The camera head of a toy drone gets a trim frame with a lasting metallic look round its lens, on a raised land. Measured from the lens axis, that land is 11.9 × 9.9 mm outside with 2.25 mm corners, and 9.8 × 7.8 mm inside with 1.2 mm corners; the frame must not cover the opening, where the lens looks out. It carries no load beyond fingers touching it as they tilt the head, it must add next to no mass, and 200,000 are needed a year.

A metallic look that lasts calls for real metal, and at this size and volume that means a stamping. Aluminium 5052-H32 blanks cleanly, is light, and anodises to a finish that fingers do not wear off quickly; the layer is 10 µm.

The frame measures 11.6 × 9.6 mm, which keeps its edge 0.15 mm inside the land all round, so a small error in gluing does not make it overhang there. Its opening measures 10.1 × 8.1 mm with 1.35 mm corners, which keeps 0.15 mm there too and leaves a band 0.75 mm wide. An opening that matched the land's, 9.8 × 7.8 mm, would have no margin: glued 0.1 mm off, the frame would cover 0.1 mm of the land's opening, which it must not.

Sheet of 0.3 mm makes the band two and a half times as wide as it is thick, which a press can pierce and blank in two stations. The frame is flat, without tabs, since glue on the whole band holds it.

The model, in build123d:

```python
"""Bezel. The x axis is the lens axis; the origin is the head's tilt axis, 7.7 behind the land, and the frame faces -x."""

from math import acos, cos, tan
from build123d import *

ADD = Mode.ADD
CUT = Mode.SUBTRACT
DRAFT = 1.0
HEAD_NOSE = -7.7
BEZEL_W, BEZEL_H, BEZEL_R, BEZEL_BAND, BEZEL_T = 11.6, 9.6, 2.1, 0.75, 0.3  # the band keeps 0.15 from both edges of the land


def rectangle(x0, x1, y0, y1, r=0.0):
    return [(x0, y0, r), (x1, y0, r), (x1, y1, r), (x0, y1, r)]


def rim(corners, inset=0.0, z=0.0):
    """The wire through corners (x, y, radius), moved inward by inset; z is a height or a function of x and y."""
    points = [Vector(x, y) for x, y, _ in corners]
    sense = 1 if sum(a.cross(b).Z for a, b in zip(points, points[1:] + points[:1])) > 0 else -1
    lift = lambda p: Vector(p.X, p.Y, z(p.X, p.Y) if callable(z) else z)
    bends = []
    for k, (point, (_, _, r)) in enumerate(zip(points, corners)):
        come, go = (point - points[k - 1]).normalized(), (points[(k + 1) % len(points)] - point).normalized()
        turn, convex = acos(come.dot(go)), 1 if come.cross(go).Z * sense > 0 else -1
        inward = (go - come).normalized()
        point += inward * (convex * inset / cos(turn / 2))
        r = max(r - convex * inset, 0.25) if r else 0
        bends.append([lift(p) for p in (point - come * r * tan(turn / 2), point + inward * r * (1 / cos(turn / 2) - 1), point + go * r * tan(turn / 2))])
    edges = []
    for (start, middle, end), (onward, _, _) in zip(bends, bends[1:] + bends[:1]):
        edges += [Edge.make_three_point_arc(start, middle, end)] if (end - start).length > 1e-5 else []
        edges += [Edge.make_line(end, onward)] if (onward - end).length > 1e-5 else []
    return Wire(edges)


def sketch(corners, inset=0.0, z=0.0, on=Plane.XY):
    return on * Face(rim(corners, inset, z))


def block(corners, z0, z1, inset=0.0, taper=DRAFT, mode=ADD, on=Plane.XY):
    """Extrudes an outline from z0 to z1; it narrows toward z1 by the taper."""
    way = on.z_dir * (1 if z1 > z0 else -1)
    solid = Solid.extrude(sketch(corners, inset, z0, on), way * abs(z1 - z0))
    if taper:
        solid = solid.draft([f for f in solid.faces() if abs(f.normal_at().dot(way)) < 0.5], Plane(on.origin + on.z_dir * z0, z_dir=way), taper)
    add(solid, mode=mode)
    return solid


ALONG_X = Plane.YZ  # sketches of (y, z), extruded along x
BEZEL_PLAN = rectangle(-BEZEL_W / 2, BEZEL_W / 2, -BEZEL_H / 2, BEZEL_H / 2, BEZEL_R)

with BuildPart() as bezel:
    block(BEZEL_PLAN, HEAD_NOSE, HEAD_NOSE - BEZEL_T, taper=0, on=ALONG_X)
    block(BEZEL_PLAN, HEAD_NOSE, HEAD_NOSE - BEZEL_T, BEZEL_BAND, 0, CUT, ALONG_X)

result = bezel.part
```
